A telescope's worm sits in a hinged carrier and must be pressed into its wheel with about 100 N, yet stopped after backing off 0.05 mm. From the point on the deck below the carrier's outer face, level with the mesh (x outward, y along the worm, z up), the hinge is at y = 112 mm and the worm's axis at z = 26; an M16 spring plunger, 36 mm long, gives 260 N, an M6 screw makes the stop and may see 0.8 kN when the drive jerks, and a motor stands from x = 21.5 outward wherever y is below 37. The part has to hold both screws against the carrier from the 15 mm aluminium deck, which may be drilled and tapped; 24 a year are built.

The plunger is stronger than the force wanted, so its place sets the result. At y = 70 it acts 42 mm from the hinge, and the worm gets 260 × 42 / 112 = 98 N. The stop screw sits at y = 50. Both lie beyond the motor's end, so they can stick out behind the block. The stop is 62 mm from the hinge, so the worm's 0.05 mm is only 0.05 × 62 / 112 = 0.028 mm there: the screw is turned in until it touches the carrier, then back by 10 degrees.

The block is sawn from aluminium 6061-T6 bar, then drilled and tapped. It is 18 mm thick, which leaves 2 mm to the carrier and 1.5 mm to the motor. It is 80 mm long and 39 mm high, with both threads at the worm's height of 26 mm.

Two M8 screws go down through it at y = 31 and 89, outside the threads. In a jerk, 1.06 kN at 26 mm height tips the block with 28 N m. Over half its thickness, 9 mm, that is 3 kN, or 1.5 kN a screw.

The part in CadQuery (millimetres):

```python
"""Spring block. Its plunger presses the worm into the wheel with 100 N, which bears 36 N m without play; past that the carrier meets the stop screw, 0.028 away.
The origin is on the wheel's axis, at the deck's underside; the brief's datum is at x = 168, z = 15."""

import cadquery as cq

CLEAR = {3: 3.4, 4: 4.5, 4.2: 5, 4.8: 6, 5: 5.5, 6: 6.6, 6.3: 7, 8: 9, 10: 11, 12: 13.5, 14: 16, 16: 17, 20: 24}
DECK_T = 15
WHEEL_TOP = 50
WHEEL_FACE = 18
WORM_Z = WHEEL_TOP - WHEEL_FACE / 2
BLOCK_X, BLOCK_Y, BLOCK_TOP, BLOCK_SCREWS, PLUNGER_Y, MESH_STOP_Y = (170, 188), (20, 100), 54, [(179, 31), (179, 89)], 70, 50

result = (
    cq.Workplane("XY", origin=(BLOCK_X[0], BLOCK_Y[0], DECK_T))
    .box(BLOCK_X[1] - BLOCK_X[0], BLOCK_Y[1] - BLOCK_Y[0], BLOCK_TOP - DECK_T, centered=False)
    .faces(">Z").workplane(origin=(0, 0, 0))
    .pushPoints(BLOCK_SCREWS).hole(CLEAR[8])
    .faces(">X").workplane(origin=(0, 0, 0))
    .pushPoints([(PLUNGER_Y, WORM_Z)]).hole(16)
    .faces(">X").workplane(origin=(0, 0, 0))
    .pushPoints([(MESH_STOP_Y, WORM_Z)]).hole(6)
)
```
